At the front of a robot's forearm, two 6 mm air hoses and a cable, sleeved together, start a loose loop round the turning wrist. Something must hold them there, clear of the tube, in a slit rubber grommet that snaps into a 24 mm hole in 10 mm material. The grommet's centre is 114 mm above the forearm's axis. The forearm is a 160 mm tube that ends in a 200 mm flange. The flange's rear face has M6 threads on a 91 mm radius at 0°, 30° and 150°, seen from behind and counted from the level. Tube and flange are already in place when this part goes on. The loop tugs with up to 100 N along the forearm, in spray and glass dust; 120 are needed yearly.

Because the forearm is already assembled, a closed ring could not be fitted. The guide is a flat arch, open below, with 163 mm between its legs, so it drops over the 160 mm tube from above and is screwed to the flange from behind.

The grommet sets the thickness at 10 mm. Aluminium 6061-T6 keeps that light at the end of a long arm and does not rust, and paint covers it. Laser cutting gives the whole outline; only the three screw holes are drilled.

The arch follows the flange to a radius of 101 mm, which leaves bands 19.5 mm wide for the M6 screws. On top, a rounded peak surrounds the eye with about 17 mm of metal above it. A 100 N tug acts some 68 mm above the upper screws; spread over both bands it makes about 10 MPa.

The model, in build123d:

```python
"""Hose guide."""

import math
from collections import namedtuple
from build123d import *

Z = Vector(0, 0, 1)


def polar(radius, angle):
    return radius * math.cos(math.radians(angle)), radius * math.sin(math.radians(angle))


def shift(on, u=0.0, v=0.0, w=0.0):
    return Plane(on.location * Pos(u, v, w))


def outline(points, radius=0.0):
    """A polygon through (u, v) or (u, v, corner radius)."""
    if sum(a[0] * b[1] - b[0] * a[1] for a, b in zip(points, points[1:] + points[:1])) < 0:
        points = points[::-1]
    ends = []
    for before, here, after in zip(points[-1:] + points[:-1], points, points[1:] + points[:1]):
        corner, r = Vector(here[:2]), here[2] if len(here) > 2 else radius
        back, ahead = (Vector(before[:2]) - corner).normalized(), (Vector(after[:2]) - corner).normalized()
        half = math.radians(back.get_angle(ahead)) / 2
        leg = r / math.tan(half)
        ends.append((corner + back * leg, corner + (back + ahead).normalized() * (r / math.sin(half) - r) if r else None, corner + ahead * leg))
    edges = []
    for (start, middle, end), following in zip(ends, ends[1:] + ends[:1]):
        if middle is not None:
            edges.append(Edge.make_three_point_arc(start, middle, end))
        if (following[0] - end).length > 1e-6:
            edges.append(Edge.make_line(end, following[0]))
    return Face(Wire(edges))


def rectangle(u0, u1, v0, v1, radius=0.0):
    return outline([(u0, v0), (u1, v0), (u1, v1), (u0, v1)], radius)


def disc(d, centre=(0, 0)):
    return Face(Wire.make_circle(d / 2, Plane((*centre, 0))))


def lathed(points, on=Plane.XY):
    """The solid of revolution through (diameter, height) or (diameter, height, corner radius)."""
    profile = outline([(p[0] / 2, *p[1:]) for p in points])
    return Solid.revolve(Plane(on.origin, on.x_dir, -on.y_dir) * profile, 360, Axis(on.origin, on.z_dir))


CLEARANCE = {3: 3.4, 4: 4.5, 5: 5.5, 6: 6.6, 8: 9, 10: 11, 12: 13.5, 16: 17.5, 20: 22}
Drilling = namedtuple("Drilling", "on d depth tap tap_depth pitch ream", defaults=(0, 0, 0, 0))
Bolts = namedtuple("Bolts", "m length grip spots kind", defaults=("ISO4762",))  # on a joint face, with the heads grip above it


def drilled(on, spots, d, depth):
    return [Drilling(shift(on, *spot), d, depth) for spot in spots]


def clearance_for(bolts, on, beyond=1.0):
    return drilled(shift(on, w=bolts.grip), bolts.spots, CLEARANCE[bolts.m], bolts.grip + beyond)


def drill(holes):
    cutters = []
    for hole in holes:
        d = hole.ream or hole.d
        thread = [(d, -hole.tap_depth), (hole.tap, -hole.tap_depth)] if hole.tap else []
        cutters.append(lathed([(0, -hole.depth - 0.3 * hole.d), (d, -hole.depth), *thread, (hole.tap or d, 0.2), (0, 0.2)], hole.on))
    add(cutters, mode=Mode.SUBTRACT)


Sheet = namedtuple("Sheet", "flat thickness folds", defaults=((),))
K_FACTOR = 0.38


def bend_allowance(thickness, angle=90):
    """The inside radius is one thickness."""
    return math.radians(abs(angle)) * thickness * (1 + K_FACTOR)


def folded(sheet):
    t = sheet.thickness
    part = Solid.extrude(sheet.flat, Z * t)
    for fold in sheet.folds:
        along = (Vector(fold.end) - Vector(fold.start)).normalized()
        out, width = along.cross(Z), bend_allowance(t, fold.angle)
        root = Vector(fold.start) - out * (width / 2)
        axis = Axis(root + Z * (2 * t if fold.angle > 0 else -t), -along if fold.angle > 0 else along)
        cut = Plane(root, along, -out) * rectangle(0, math.dist(fold.start, fold.end), -t, 0)
        flange = part.split(Plane(root + out * width, z_dir=out)).translate(-out * width).rotate(axis, abs(fold.angle))
        part = part.split(Plane(root, z_dir=-out)).fuse(Solid.revolve(cut, abs(fold.angle), axis), flange)
    add(part)


TUBE_D = 160
GUIDE_BOLTS = Bolts(6, 20, 10, [polar(91, angle) for angle in (0, 30, 150)])
GUIDE_EYE = 114


def hose_guide_sheet():
    with BuildSketch() as flat:
        Circle(101)
        add(outline([(-52, 70), (52, 70), (0, 186, 30)]))
        Circle(TUBE_D / 2 + 1.5, mode=Mode.SUBTRACT)
        add([rectangle(-110, 110, -110, -12), rectangle(-TUBE_D / 2 - 1.5, TUBE_D / 2 + 1.5, -20, 0), disc(24, (0, GUIDE_EYE))], mode=Mode.SUBTRACT)
    return Sheet(flat.face(), GUIDE_BOLTS.grip)


sheet = hose_guide_sheet()
holes = clearance_for(GUIDE_BOLTS, Plane.XY)

with BuildPart() as part:
    folded(sheet)
    if holes:
        drill(holes)

result = part.part
```
